To keep a gripper's finger parallel as it opens, a crank 30 mm long carries the finger's heel and this part guides a second point of it, from a fixed pivot on the gripper's base. Both of its pivots are M3 screws with lock nuts; seen from the fixed one as origin, the finger's pivot must stay at the crank's length and swings from straight forward to 92 degrees outward. When the gripper is shut, the other finger's matching part lies alongside with its pivots as near as 9.5 mm, and a stalled servo with an object at the fingertips puts up to 50 N along this one, in either direction. The robots need 4,000 a year, for dry indoor use.

A parallelogram works only if both its arms are equal, so the eyes are 30 mm apart, and what counts is how true they are. The strip is stamped from 2 mm 5052 sheet, holes first and then the outline. Its eyes are then reamed together in a jig to 3.05 mm, which leaves 0.07 to 0.18 mm on an M3 screw, whose thread measures 2.87 to 2.98 mm outside.

The ends have a radius of 3.6 mm. Beside the neighbour's, 9.5 mm away, that leaves 2.3 mm when the gripper is shut. Between the eyes the strip narrows to 4.5 mm, blended with 4 mm radii.

Strength is ample. The weakest section is across an eye, (7.2 − 3.05) × 2 = 8.3 mm², where 50 N gives 6 MPa. The piece has no left or right hand, so one tool serves both fingers.

CAD program (CadQuery, mm):

```python
"""Gripper link."""

import cadquery as cq

SHEET = 2
PIVOT_FIT = 3.05
CRANK_LENGTH = 30
LINK_R = 3.6
LINK_WAIST = 4.5


def make_gripper_link():
    pivots = [(0, 0), (CRANK_LENGTH, 0)]
    link = (
        cq.Workplane("XY")
        .box(CRANK_LENGTH, LINK_WAIST, SHEET, centered=(False, True, False))
        .pushPoints(pivots)
        .circle(LINK_R)
        .extrude(SHEET)
    )
    link = (
        link.edges("|Z")
        .filter(lambda e: abs(abs(e.Center().y) - LINK_WAIST / 2) < 1e-6)
        .fillet(4)
    )
    return (
        link.faces(">Z")
        .workplane(origin=(0, 0, 0))
        .pushPoints(pivots)
        .hole(PIVOT_FIT)
    )


result = make_gripper_link()
```
